In a gas-loaded cylinder that helps lift a robot's arm, this part joins the piston to the eye at the arm. It is always pulled, never pushed: 39 kN at most, over a stroke of 213 mm.

Positions with the cylinder fully closed, from the face of the eye:
- eye: tapped M16 on the axis, 24 deep; a stud 45 long joins it to this part, and 25 mm of the stud sit in here
- bellows cuff, 28 mm bore, 10 long, starting at 4
- outer edge of the wiper at 92
- guide with a 28 mm rod seal, inner end at 133
- honed cylinder bore ends at 449

The piston reaches 36 mm beyond the end of this part and overlaps it by 9; it is held by an M16 screw. The joint at the eye is tightened to 200 N m, so this part must be held against turning. 290 bar oil inside, dust outside. 400 a year.

A 28 mm seal and wiper want a hard, smooth surface, and that is sold by the metre: hard-chromed shafting, cut to length, with no turning of the running face.

Length: the piston must stop inside the honed bore, so at most 449 − 36 = 413 mm. I take 410, as the longest rod keeps piston and guide furthest apart at full stroke: 410 − 9 − (133 + 213) = 55 mm.

Each end has an M16 thread, 28 mm deep. The weakest section is there: 39,000/(616 − 201) = 94 MPa. Pure tension means no buckling to check.

Two flats, 24 mm across, take a spanner. They lie 41 to 59 mm from the eye, outside the wiper even when the cylinder is closed, so they never touch a seal. The bellows covers them there: the eye is tightened with the rod drawn out by 60 mm and the bellows pushed back to the guide, and only then is the cuff clamped. The ends taper by 0.5 mm over 2 mm to lead the seals on.

The part in build123d (millimetres):

```python
"""Piston rod. The face of the eye is at z = 0, and the rod runs from there toward -z."""

import math
from types import SimpleNamespace as Sizes
from build123d import *

X, Y, Z = Vector(1, 0, 0), Vector(0, 1, 0), Vector(0, 0, 1)
LEAD = 0.8  # lead-in chamfer
REAMING = 0.5  # what a reamer takes off the diameter
PITCH = {3: 0.5, 4: 0.7, 5: 0.8, 6: 1, 8: 1.25, 10: 1.5, 12: 1.75, 16: 2, 20: 2.5}
NOTCH = 2
ROD_R = 14
ROD_LENGTH = 410


def polar(r, angle, u=0, v=0):
    return u + r * math.cos(math.radians(angle)), v + r * math.sin(math.radians(angle))


def facing(at, out, across=None):
    """The place at a point whose z looks along out."""
    out = Vector(out).normalized()
    across = Vector(across or (Y if abs(out.X) > 0.7 else X))
    return Plane(Vector(at), across - out * across.dot(out), out).location


def way(place, direction):
    return (place * Pos(*direction)).position - place.position


def belt(circles):
    """The face inside a belt round circles (u, v, r); a negative r is a hollow."""
    if len(circles) == 1:
        return Face(Wire.make_circle(circles[0][2], Plane((*circles[0][:2], 0))))
    if sum(a[0] * b[1] - a[1] * b[0] for a, b in zip(circles, circles[1:] + circles[:1])) < 0:
        circles = circles[::-1]
    pairs = list(zip(circles, circles[1:] + circles[:1]))
    normals = [math.degrees(math.atan2(b[1] - a[1], b[0] - a[0]) - math.acos((a[2] - b[2]) / math.dist(a[:2], b[:2]))) for a, b in pairs]
    edges = []
    for k, ((u, v, r), after) in enumerate(pairs):
        start, end = normals[k - 1], normals[k]
        turn = (end - start) % 360 - (360 if r < 0 else 0)
        edges.append(Edge.make_three_point_arc(*(polar(r, a, u, v) for a in (start, start + turn / 2, end))))
        edges.append(Edge.make_line(polar(r, end, u, v), polar(after[2], end, *after[:2])))
    return Face(Wire(edges))


def oblong(u0, u1, v0, v1, r):
    """The corner circles of a rounded rectangle."""
    return [(u0 + r, v0 + r, r), (u1 - r, v0 + r, r), (u1 - r, v1 - r, r), (u0 + r, v1 - r, r)]


def pad(place, circles, height, draft=0, edge=0):
    """A block on a belt outline, drafted, with its far edge rounded."""
    outline = belt(circles)
    with BuildPart() as block:
        extrude(outline, height, dir=Z, taper=draft)
        if edge:
            fillet(block.faces().sort_by(Axis.Z)[-1].edges(), edge)
    return block.part.moved(place)


def turned(profile):
    """A solid of revolution about z, through corners (r, z)."""
    corners = [p for k, p in enumerate(profile) if p != profile[k - 1]]
    with BuildPart() as body:
        with BuildSketch(Plane.XZ):
            with BuildLine():
                Polyline(*corners, close=True)
            make_face()
        revolve(axis=Axis.Z)
    return body.part


def solid(profile):
    """A profile that is closed along the axis."""
    return [(0, profile[0][1]), *profile, (0, profile[-1][1])]


def flat(place, circles, height):
    """A milled face inside a belt outline on a place."""
    return Sizes(kind="flat", place=place, out=way(place, Z), circles=circles, height=height)


def drilled(points, out, d, depth, reamed=False):
    return Sizes(kind="hole", points=[Vector(p) for p in points], out=Vector(out), d=d, depth=depth, tap=0, nut=0, reamed=reamed)


def tapped(points, out, size, length, pitch=None, depth=None):
    pitch = pitch or PITCH[size]
    holes = drilled(points, out, round(size - pitch + 0.01, 1), depth or length + 3 * pitch)
    holes.tap, holes.pitch, holes.length = size, pitch, length
    return holes


def cutters(feature):
    """The solids that a seat, a flat, a notch or a set of holes takes away."""
    f = feature
    if f.kind == "notch":
        vee = Face(Wire.make_polygon([(-f.length / 2, y, abs(y) - NOTCH) for y in (0, NOTCH + 1, -NOTCH - 1)]))
        return [Solid.extrude(vee, X * f.length).moved(f.place)]
    if f.kind == "flat":
        return [pad(f.place, f.circles, f.height)]
    if f.kind == "seat":
        wall = [(f.r, f.mouth - LEAD), (f.r + LEAD, f.mouth), (f.r + LEAD, f.height)] if f.mouth else [(f.r, f.height)]
        return [turned([(0, 0), (f.r, 0), *wall, (0, f.height)]).moved(facing(f.at, f.out))]
    r, drill_d = f.d / 2, f.d - REAMING * f.reamed
    mouth = [(r, -f.length), (f.tap / 2, -f.length), (f.tap / 2, 0.5)] if f.tap else [(r, 0.5)]
    drill = turned([(0, -f.depth - 0.3 * drill_d), (drill_d / 2, -f.depth), (r, -f.depth), *mouth, (0, 0.5)])
    return [drill.moved(facing(p, f.out)) for p in f.points]


def listed(features):
    return [one for feature in vars(features).values() for one in (feature if isinstance(feature, list) else [feature])]


def machine(features):
    """Cuts named features from the part that is being built."""
    add([cutter for feature in listed(features) for cutter in cutters(feature)], mode=Mode.SUBTRACT, clean=False)


ROD_LEAD, ROD_FLATS = (0.5, 2), 24  # the seals' lead-in at each end; across the spanner flats, which never enter the guide
ROD_OUTSIDE = [(ROD_R - ROD_LEAD[0], 0), (ROD_R, -ROD_LEAD[1]), (ROD_R, ROD_LEAD[1] - ROD_LENGTH), (ROD_R - ROD_LEAD[0], -ROD_LENGTH)]
ROD_CUTS = Sizes(ends=[tapped([(0, 0, z)], Z * s, 16, 28) for z, s in ((0, 1), (-ROD_LENGTH, -1))],
                 flats=[flat(facing((s * ROD_FLATS / 2, 0, -50), X * s), oblong(-18, 18, -9, 9, 7), ROD_R - ROD_FLATS / 2) for s in (1, -1)])

with BuildPart() as rod:  # hard-chromed bar, as sold
    add(turned(solid(ROD_OUTSIDE)))
    machine(ROD_CUTS)

result = rod.part
```
